The customer's electrolyser stack stands on an open bench beside a tall cabinet. This part is the cabinet's face toward the bench, where all the stack's lines plug in.

Heights are above the bench, distances from the front edge:
- Space: 1300 mm deep, 937 high. The frame's posts stand 20 mm behind the visible face.
- Socket box and terminal box, each open 165 x 470: middles at 212.5 and 1087.5, height 470.
- Three M27 fittings at 470, 650 and 830, height 370; three M10 fittings above them, height 555.
- Post threads M6 at 75 and 1225, heights 180 and 315, reached through riveted bushes with 8.8 mm spigots. Higher up, threaded bushes on the wall's back take screws from inside.
- Cable hooks at 75 and 1225, heights 111 and 141, on press-in nuts with 6.4 mm shanks.
- Splashes of water; indoor laboratory.
- 40 a year, without press dies.

The wall is one shallow pan of 1.5 mm DC01, laser-cut, folded and powder-coated after its boxes and threaded bushes are welded on. A laser and a press brake need no dies of their own for 40 a year.

All four edges fold back 20 mm. That is the distance to the frame, so the side flanges cover the gap to the posts, and they stiffen a thin sheet 1300 mm wide. The folds have an inside radius of 3 mm and the corners are relieved. At 935 mm high the pan has 1 mm to spare above and below.

The two windows are 165 x 470, flush with the inside of the boxes behind them. The line fittings pass through holes of 27.5 and 10.5 mm, 0.5 over their threads. The four bushes get 9 mm holes, and the four press-in nuts 6.4. Near the top the face has no screw holes, because the wall is held there from inside.

The part in build123d (millimetres):

```python
"""Bay wall.

The origin is in the middle of its outer face: x runs to the rear, y up, z out over the bench.
Heights in the constants are from the floor, with the bench at 1035.
"""

from functools import cache
from build123d import *

X = Vector(1, 0, 0)
Z = Vector(0, 0, 1)
BOTH = (-1, 1)
DEPTH = 1300
BENCH_Z = 1035
EAVE_Z = 1972
MID_Y = DEPTH / 2
SHEET = 1.5
CORNER_GAP = 0.2
FOLD_RADIUS = 3  # inside the folds of panels and doors
KNEE = FOLD_RADIUS + SHEET
SKIN = 20  # from the outer faces to the frame
CLINCH = {4: (5.4, 7.9, 2), 5: (6.4, 8.7, 2)}  # shank, body and height of self-clinching nuts
SPACER_HOLE = 9
WALL_Z, WALL_HEIGHT = (BENCH_Z + EAVE_Z) / 2, EAVE_Z - BENCH_Z - 2
WALL_SCREW_Y, WALL_SCREW_ZS = 75, (1215, 1350)
RECESS, RECESS_Y, RECESS_Z = (165, 470), 437.5, 1505  # size, distance from the wall's middle, height
PORT_PITCH, PORT_Z, TAP_Z = 180, 1405, 1590
HYDROGEN_Y, FEED_Y, RETURN_Y = PORT_YS = (MID_Y - PORT_PITCH, MID_Y, MID_Y + PORT_PITCH)
PORT_THREAD = 27
TAP_THREAD = 10
HOOK_Z = 1118
HOOK_SCREWS = (28, 58)


def plane_at(origin, way=Z, x=None):
    """The plane at origin that faces that way; on an upright one, y is up."""
    if x is None:
        x = X if abs(way.Z) > 0.99 else Z.cross(way)
    return Plane(Vector(origin), x_dir=x, z_dir=way)


def at(origin, way=Z, x=None):
    return Location(plane_at(origin, way, x))


def block(x0, x1, y0, y1, z0, z1, mode=Mode.ADD):
    with Locations(((x0 + x1) / 2, (y0 + y1) / 2, (z0 + z1) / 2)):
        Box(abs(x1 - x0), abs(y1 - y0), abs(z1 - z0), mode=mode)


def boss(points, way, d, length, mode=Mode.ADD):
    with Locations(*(at(point, way) for point in points)):
        Cylinder(d / 2, length, align=(Align.CENTER, Align.CENTER, Align.MIN), mode=mode)


def drill(points, way, d, depth):
    boss(points, way, d, depth, Mode.SUBTRACT)


def midplane(sketch, half, mode=Mode.ADD):
    """Extrudes a sketch this far to both sides."""
    way = sketch.faces()[0].normal_at()
    return extrude(Pos(way * -half) * sketch, 2 * half, dir=way, mode=mode)


def outline(points, radii=(), plane=Plane.XY):
    """A polygon; radii lists (corner, radius) for the corners that are rounded."""
    with BuildSketch(plane) as sketch:
        with BuildLine():
            Polyline(*points, close=True)
        make_face()
        for corner, radius in radii:
            fillet(sketch.vertices().sort_by_distance(Vector(corner))[0], radius)
    return sketch.sketch


def rounded(width, height, radius, points=((0, 0),), plane=Plane.XY):
    with BuildSketch(plane) as sketch:
        with Locations(*points):
            RectangleRounded(width, height, radius)
    return sketch.sketch


def window(width, height, radius, points=((0, 0),), reach=SHEET, plane=Plane.XY):
    midplane(rounded(width, height, radius, points, plane), reach, mode=Mode.SUBTRACT)


def parallel(points, t):
    """The line that runs t to the left of points."""
    points = [Vector(p) for p in points]
    left = [Z.cross((b - a).normalized()) for a, b in zip(points, points[1:])]
    return [p + (a + b) * (t / (1 + a.dot(b))) for p, a, b in zip(points, left[:1] + left, left + left[-1:])]


def folded(points, t, plane=Plane.XY, radius=None):
    """Section of a folded sheet: one face follows points, the metal lies to their left. The inner radius is t unless given."""
    radius = radius or t
    near, far, radii = [Vector(p) for p in points], parallel(points, t), []
    for a, b, c, other in zip(near, near[1:], near[2:], far[1:]):
        outer, inner = (b, other) if (b - a).cross(c - b).Z > 0 else (other, b)
        radii += [(outer, radius + t), (inner, radius)]
    return outline(near + far[::-1], radii, plane)


@cache
def pan(width, height, depth, lip=0):
    """A folded pan with its outer face on z = 0, four walls toward -z, relieved corners and, if given, return lips."""
    wall_end = depth - KNEE if lip else depth
    with BuildPart() as body:
        block(KNEE - width / 2, width / 2 - KNEE, KNEE - height / 2, height / 2 - KNEE, -SHEET, 0)
        for start, half, length, between in ((0, width / 2, height, False), (90, height / 2, width, True)):
            wall_half = length / 2 - between * (SHEET + CORNER_GAP)
            line = [(-lip, -depth), (0, -depth)] if lip else [(0, -depth)]
            with BuildPart(mode=Mode.PRIVATE) as flange:
                midplane(folded([*line, (0, 0), (-2 * KNEE, 0)], SHEET, Plane.XZ, FOLD_RADIUS), length / 2 - KNEE)
                block(-SHEET, 0, -wall_half, wall_half, -wall_end, -KNEE)
                if lip and between:  # the lip stops short of the punch that folds the next wall
                    with Locations(*((0, s * length / 2, -depth) for s in BOTH)):
                        Box(2 * lip, 2 * (depth + lip), 2 * KNEE, mode=Mode.SUBTRACT)
            with PolarLocations(half, 2, start):
                add(flange.part)
    return body.part


WALL_SCREWS = [(s * (MID_Y - WALL_SCREW_Y), z - WALL_Z) for s in BOTH for z in WALL_SCREW_ZS]
WALL_HOOK_SCREWS = [(s * (MID_Y - WALL_SCREW_Y), HOOK_Z + z - WALL_Z) for s in BOTH for z in HOOK_SCREWS]

with BuildPart() as wall:
    add(pan(DEPTH, WALL_HEIGHT, SKIN))
    window(*RECESS, 8, [(s * RECESS_Y, RECESS_Z - WALL_Z) for s in BOTH])
    drill([(y - MID_Y, PORT_Z - WALL_Z) for y in PORT_YS], -Z, PORT_THREAD + 0.5, SHEET)
    drill([(y - MID_Y, TAP_Z - WALL_Z) for y in PORT_YS], -Z, TAP_THREAD + 0.5, SHEET)
    drill(WALL_SCREWS, -Z, SPACER_HOLE, SHEET)
    drill(WALL_HOOK_SCREWS, -Z, CLINCH[5][0], SHEET)

result = wall.part
```
